An air cylinder tips a robot's tool through 90 degrees. Its rod eye is joined to the tool's lever by a pair of links, one on each side.

- Each link joins two 8 mm pins, 37 mm apart.
- The eye and the lever are both 9 mm wide. The pins have 17.4 mm between head and clip for the whole stack.
- The cylinder pushes and pulls with up to 483 N, shared by the pair. The links slant by up to 16 degrees on the way.
- At the end of the stroke, the cylinder's face comes within 21 mm of the upper pin's centre.
- The rod eye's lock nut starts 10 mm above the same centre, and is wide enough to stand over the links.
- Two strokes in every cycle of about 6 s, with grease at assembly only.
- 600 a year.

Wear decides the material, because the load is small. Each link carries 483 / 2 / cos 16° = 251 N. Across a hole that is 8 MPa, and the pressure on the pin is about the same.

The stack leaves 8.4 mm for two links, so each is 4 mm thick, with 0.4 mm of play in all. I give it round ends 16 mm wide, which leaves 4 mm of metal round each 8 mm hole. The end then stays 13 mm clear of the cylinder's face. The lock nut is nearer: it clears the end by 10 - 8 = 2 mm at every slant, so the ends can't grow much.

I use C45 because it wears better than mild steel against a pin that rocks many thousand times a week. The outline is cut by laser. The holes are reamed in a jig, so that both links of a pair have the same length and share the load. Tumbling takes off the edges, and blackening holds a little oil.

CAD program (build123d, mm):

```python
"""Wrist link."""

from build123d import *

LINK_L = 37
LINK_T = 4
Z = Vector(0, 0, 1)
CUT = Mode.SUBTRACT


def rods(d, length, points, way=Z, mode=Mode.ADD):
    with Locations(*[Plane(p, z_dir=way).location for p in points]):
        Cylinder(d / 2, length, align=(Align.CENTER, Align.CENTER, Align.MIN), mode=mode)


def holes(d, depth, points, way=Z):
    rods(d, depth, points, way, CUT)


with BuildPart() as link:
    with BuildSketch():
        SlotCenterToCenter(LINK_L, 16)
    extrude(amount=LINK_T / 2, both=True)
    holes(8, LINK_T, [(s * LINK_L / 2, 0, -LINK_T / 2) for s in (-1, 1)])

result = link.part
```
